Subject: backing for the soft safety edge round each end of a mobile robot, 600 a year.

The carrier goes on the edge of the base plate, which is 9.5 thick with its underside 25 above the floor. Seen from above, the plate's end is an arc of 478 about the robot's centre. It runs through corners of 109 into straight sides, 311 from the middle. Tapped M5 holes lie in that edge, 29.8 high: at the tip, at 24 degrees either side of it, and on each straight side 288 from the centre.

The rubber edge is glued on. It covers 20 to 57 above the floor and starts 258 from the centre. A channel in its back, 11 high and 3.5 deep, takes the heads of the screws. On one side its 4 mm cable comes out of the back, 264 from the centre and 46 high. The cover's lower edge, 58 high, hangs just outside, and no gap should show there. A bump pushes with up to 0.7 kN anywhere along the rubber.

The rubber needs a smooth, continuous back, so this is one strip that follows the base plate round the whole end. It is laser-cut flat with its holes from 3 mm S235, then rolled. Between the large arc and each corner there is a 4 mm flat, where the roll changes radius.

The strip is 40 high, from 21.5 to 61.5 above the floor. That backs nearly all of the rubber and reaches 3.5 behind the cover's edge, so one doesn't see in. Its full height starts 270 from the centre, 12 after the rubber, whose end needs little support and lets its cable out there. Over those 12 mm, though, a plain end leaves nothing behind the 1 mm gap under the cover. So each end has a tongue along its top, 12 long and 9 high, which closes the gap and passes 4.5 above the cable.

The worst push is at the rubber's top, 22.5 above the base plate. Spread over 100 mm of strip, 0.7 kN gives about 100 MPa. A tongue's 12 mm share of that, 84 N, gives about 36 MPa at its root. The five holes are 6.6 for M5 screws, because a rolled strip never puts its holes quite where the drawing does. Powder coating protects it near the floor.

The part in CadQuery (millimetres):

```python
"""Bumper carrier. x and y are measured from the robot's centre; z = 0 is the strip's lower edge, 21.5 above the floor."""

import math
import cadquery as cq

SHEET = 3.04
PLATE = 9.53
BODY_R = 489
BODY_W = 322
BODY_CORNER = 120
BUMPER_X = 258
CARRIER_H = 40
BASE_INSET = 11
SIDES = (-1, 1)  # left and right, or front and rear


def polar(r, a, centre=(0, 0)):
    return (centre[0] + r * math.cos(math.radians(a)), centre[1] + r * math.sin(math.radians(a)))


CLEAR = {3: 3.4, 4: 4.5, 5: 5.5, 6: 6.6, 8: 9, 10: 11}  # ISO 273, medium

CORNER_Y = BODY_W - BODY_CORNER
STRIP_FLAT = 4  # a flat between two rolled bends
STRIP_TURN = math.degrees(math.asin(CORNER_Y / math.hypot(BODY_R - BODY_CORNER, STRIP_FLAT)) - math.atan2(STRIP_FLAT, BODY_R - BODY_CORNER))
STRIP_HUB = polar(STRIP_FLAT, STRIP_TURN + 90, polar(BODY_R - BODY_CORNER, STRIP_TURN))


def strip_plan(inset, start):
    """From x = start on the left side round the rear to the right side, that far inside the cover's outline, and closed across the front."""
    flip = lambda p: (p[0], -p[1])
    a = polar(BODY_R - inset, STRIP_TURN)
    b, mid, c = (polar(BODY_CORNER - inset, k, STRIP_HUB) for k in (STRIP_TURN, 60, 90))
    d = (start, c[1])
    return (
        cq.Workplane("XY")
        .moveTo(*flip(d))
        .lineTo(*flip(c))
        .threePointArc(flip(mid), flip(b))
        .lineTo(*flip(a))
        .threePointArc((BODY_R - inset, 0), a)
        .lineTo(*b)
        .threePointArc(mid, c)
        .lineTo(*d)
        .close()
    )


CARRIER_INSET, CARRIER_X, CARRIER_DROP = BASE_INSET - SHEET, BUMPER_X + 12, 3.5
CARRIER_SCREWS = [(polar(BODY_R - BASE_INSET, a), polar(1, a)) for a in (-24, 0, 24)] + [((288, s * (BODY_W - BASE_INSET)), (0, s)) for s in SIDES]
TONGUE_H = 9  # the tongues run along the strip's top, from CARRIER_X to the rubber's end

part = strip_plan(CARRIER_INSET, BUMPER_X).extrude(CARRIER_H)
part = part.cut(strip_plan(CARRIER_INSET + SHEET, BUMPER_X - 1).extrude(CARRIER_H))

# room for the rubber's cable under both tongues
part = part.cut(
    cq.Workplane("XY", origin=(BUMPER_X, 0, 0))
    .box(2 * (CARRIER_X - BUMPER_X), 3 * BODY_W, 2 * (CARRIER_H - TONGUE_H))
)

for at, out in CARRIER_SCREWS:
    plane = cq.Plane(origin=(*at, CARRIER_DROP + PLATE / 2), xDir=(0, 0, 1), normal=(*out, 0))
    part = part.cut(cq.Workplane(plane).circle(CLEAR[6] / 2).extrude(SHEET + 1, both=True))

result = part
```
